A camera hangs between two side arms, and this crosspiece ties them together behind it. Places are measured along it from its middle.

- Each end is glued into an arm's socket, bore 18.1 mm and 14 mm deep, with the floors at ±85. M2.5 screws from both sides cross each socket at ±78, and their tips must lock the joint.
- A slit clamp, bore 18.04 mm and 44 mm long, holds the crosspiece at +5. To balance the camera it must slide 5 mm each way without turning. For that the clamp has a 3 mm screw tip, 80° round from the socket screws.
- In a 2 g landing each arm pulls with about 18 N, 81 mm ahead of the axis and 95 mm from the middle.
- Light, stiff, low in cost; 100 a year.

Sockets and clamp call for a round 18 mm bar, and mass calls for a hollow one. It is a phenolic laminate tube with a 1 mm wall, sawn to 170 mm so that it reaches both floors.

The load is small. With the clamp at the end of its slide, an arm's 18 N acts about 83 mm outside it and bends the tube with 1.5 N m, or about 7 MPa; the twist adds 3 to 4 MPa. Carbon would be stiffer, but at this stress the cheaper tube will do.

A slot through one wall, centred at +5, takes the clamp's screw tip. It is 3.1 mm wide, so the tube can hardly turn, and 13.1 mm long, which gives the 5 mm each way. At ±78 a 2.9 mm hole crosses both walls for the socket screws' tips, 80° round from the slot.

The model, in build123d:

```python
"""Yoke tube. It runs along z from its end at -85, which is z = 0; its middle is z = 85."""

import math
from build123d import *

CLEAR = {2: 2.4, 2.5: 2.9, 3: 3.4, 4: 4.5}  # clearance holes
TUBE_WALL = 1
YOKE_Y = 80
YOKE_DROP = 14
YOKE_TUBE_D = 18
TRIM, YOKE_SHIFT = 5, -5
KEY_SLOT_W = 3.1
YOKE_L = math.hypot(YOKE_Y, YOKE_DROP)
YOKE_SEAT = -2
YOKE_PIN = -9
CAGE_X = 87
UP, DOWN = (Align.CENTER, Align.CENTER, Align.MIN), (Align.CENTER, Align.CENTER, Align.MAX)


def facing(origin, normal, x_dir=None):
    return Plane(origin, x_dir=x_dir, z_dir=normal)


def holes(face, spots, d, depth):
    """Holes into the part being built, from a plane whose normal points out of it."""
    with Locations(*[face.location * Pos(*spot) for spot in spots]):
        Cylinder(d / 2, depth, align=DOWN, mode=Mode.SUBTRACT)


def level(z):
    return Plane.XY.offset(z)


CENTRE = [(0, 0)]


def tube(d, length, wall=TUBE_WALL):
    with BuildPart() as stock:
        Cylinder(d / 2, length, align=UP)
        holes(level(length), CENTRE, d - 2 * wall, length)
    return stock.part


YOKE_HALF = CAGE_X + YOKE_SEAT

with BuildPart() as part:
    add(tube(YOKE_TUBE_D, 2 * YOKE_HALF))
    r, square = YOKE_TUBE_D / 2, (YOKE_Y / YOKE_L, YOKE_DROP / YOKE_L)  # x is down, y is aft
    for s in (-1, 1):
        holes(facing((r * square[0], -r * square[1], YOKE_HALF + s * (CAGE_X + YOKE_PIN)), (square[0], -square[1], 0)), CENTRE, CLEAR[2.5], YOKE_TUBE_D)
    with BuildSketch(Plane.XZ):
        with Locations((0, YOKE_HALF - YOKE_SHIFT)):
            SlotCenterToCenter(2 * TRIM, KEY_SLOT_W, rotation=90)
    extrude(amount=r, mode=Mode.SUBTRACT)

result = part.part
```
